In a throwable robot a gear motor is bolted by its front face only, and 82 mm of it stick out. A landing would tear at those four small screws. This part steadies the far end.

- Motor: 165 g, 25.8 mm across at the place to be held, which is 62 mm from its front face.
- A flat bulkhead lies parallel to the motor, 20.5 mm from its axis. It has two M3 threads in line with that place, 28 mm above and below the axis.
- Landing: about 240 times gravity, from any side.
- The motor is already bolted in place when this part goes on, so it has to come over the free end.
- It must not force the motor off its axis.
- Inside a closed hull, -20 to 50 °C.
- 100 a year.

At 240 g the motor weighs 0.165 x 9.81 x 240 = 390 N. Its middle is 41 mm from the front face, so without a support the four M2.5 screws would see 16 N m. A support at 62 mm takes most of that away.

A closed ring holds the motor in every direction and slides over the free end. Its bore is 26.1 mm, 0.3 more than the motor. With the ring centred, that leaves 0.15 mm all round: the motor keeps the axis that its front face gives it, and touches the ring only in a landing.

The wall is about 2.5 mm and the ring 8 mm wide. A solid web widens from it to a foot 5.5 mm thick on the bulkhead, with a screw at each end. The screw holes are 3.6 mm, so the ring can be shifted up, down and along the motor before tightening, but not toward the bulkhead or away from it. A printed foot that stood right on the bulkhead would set its place there, and a print strays by about 0.2 mm, more than the gap of 0.15 mm: the ring could force the motor off its axis. So the foot's face lies 20 mm from the bore's axis, which leaves 0.5 mm for shims, and the bore is drawn at 25.7 mm, so that even a wide print leaves something to ream. After printing, the bore is reamed by hand to 26.1 mm. Strips of 0.1 mm steel shim, as long as the foot and notched for its two screws, then fill the space to the bulkhead until the motor is free all round.

I print it in PA12. The load is moderate, and the shape would take two set-ups to mill, one for the outline and the bore and one for the screw holes.

The part in build123d (millimetres):

```python
"""Motor saddle. Ties the far end of the flipper motor to the front bulkhead.

The origin is the robot's, not the motor's: the motor's axis runs along x at y = -78, z = 0, its front face is at x = 42, and the bulkhead's face is at y = -98.5.
"""

from build123d import *

BELT_PITCH = 8
BELT_TEETH = 100
WHEEL_TEETH = 44
WHEELBASE = (BELT_TEETH - WHEEL_TEETH) * BELT_PITCH / 2
AXLE = WHEELBASE / 2
CLEAR = {2: 2.4, 2.5: 2.9, 3: 3.4, 4: 4.5}  # clearance holes
MOTOR_D = 26
MODULE = 1
GEAR_TEETH = 50
PINION_TEETH = 18
FLIPPER_MOTOR_Y = -AXLE + MODULE * (GEAR_TEETH + PINION_TEETH) / 2
SADDLE_X, SADDLE_W, SADDLE_WALL, SADDLE_FOOT = -20, 8, 2.5, 6  # round the far end of the flipper motor; the foot's height includes its shims
SADDLE_SHIM, SADDLE_REAM = 0.5, 0.4  # room for shims on the bulkhead, and what the bore is printed under its reamed size
BULKHEAD_Y = (-101, 94.5)
BULKHEAD_T = 5
SADDLE_SCREWS = [(SADDLE_X, z) for z in (-28, 28)]
MIN = (Align.CENTER, Align.CENTER, Align.MIN)
SUB = Mode.SUBTRACT


def rounds(places, d, z0, z1, mode=Mode.ADD, plane=Plane.XY):
    """Bosses or holes of diameter d, from z0 to z1 over the plane."""
    with Locations(*[plane.location * Pos(u, v, min(z0, z1)) for u, v in places]):
        Cylinder(d / 2, abs(z1 - z0), align=MIN, mode=mode)


O = [(0, 0)]
SIDEWAYS = Plane.YZ  # looks along x; places are (y, z)
LENGTHWAYS = Plane.XZ  # looks along -y; places are (x, z)


def bracket_holes(places):
    return [(FLIPPER_MOTOR_Y + u, v) for u, v in places]


back, reach, r = BULKHEAD_Y[0] + BULKHEAD_T / 2, SADDLE_SCREWS[-1][1] + 4, MOTOR_D / 2 + SADDLE_WALL
with BuildPart() as saddle:
    with BuildSketch(SIDEWAYS.offset(SADDLE_X)):
        half = [(back + SADDLE_SHIM, reach), (back + SADDLE_FOOT, reach), (back + SADDLE_FOOT, reach - 9), (FLIPPER_MOTOR_Y, r - 0.5)]
        Polygon(*[(y, -z) for y, z in half], *half[::-1], align=None)
        with Locations((FLIPPER_MOTOR_Y, 0)):
            Circle(r)
    extrude(amount=SADDLE_W / 2, both=True)
    rounds(bracket_holes(O), MOTOR_D + 0.1 - SADDLE_REAM, SADDLE_X - SADDLE_W, SADDLE_X + SADDLE_W, SUB, SIDEWAYS)
    rounds(SADDLE_SCREWS, CLEAR[3] + 0.2, -back, -back - SADDLE_FOOT, SUB, LENGTHWAYS)

result = saddle.part
```
